A pool robot full of water has to empty itself when its owner lifts it out, yet let nothing in through its drains while the pump sucks. Each drain is a ring of six 6 mm holes, centred 7.7 mm from a 4 mm middle hole, in a flat plastic floor 3 mm thick. Design the one-way valve that closes these holes from below and fits from below without tools. Inside, a mesh lies 8 mm above the floor's underside. A few centimetres of water stand on the valve when the robot is lifted. There are four drains per robot, so 120,000 valves a year, working in chlorinated water with fine sand.

Suction from above must shut it and a little water must open it, which suits a soft umbrella in one piece. It is compression moulded in silicone, soft enough for the barb to strip out of the cavity.

The disc is 26 mm across and 0.6 mm thick. The holes reach out to 7.7 + 3 = 10.7 mm from the centre, and the disc seats on a flat ring from 12 to 13 mm, clear of them. Inside that ring it is dished by up to 0.4 mm, so only the ring touches the floor.

A 4 mm stem fills the middle hole. Its barb, 5.2 mm across, sits on the upper face of the 3 mm floor. Above it the stem tapers to a tail that leads it through the hole and ends 7 mm above the underside, below the mesh. A thicker hub under the disc's middle backs the stem.

The model, in build123d:

```python
"""Drain valve. An umbrella under the floor: suction shuts it, the water's weight opens it when the robot is lifted."""

from build123d import *

WALL = 3
DRAIN_STEM = 4
VALVE_D = 26
VALVE_T = 0.6


def turned(*points):
    """A half section (r, z), spun about z."""
    with BuildPart() as body:
        with BuildSketch(Plane.XZ):
            Polygon(*points, align=None)
        revolve(axis=Axis.Z)
    return body.part


r, stem = VALVE_D / 2, DRAIN_STEM / 2

result = turned((0, -1.8), (2.8, -1.7), (3.6, -0.35 - VALVE_T), (r, -VALVE_T), (r, 0), (r - 1, 0), (stem, -0.4), (stem, WALL), (stem + 0.6, WALL), (stem + 0.6, WALL + 0.6), (1.2, WALL + 4), (0, WALL + 4))
```
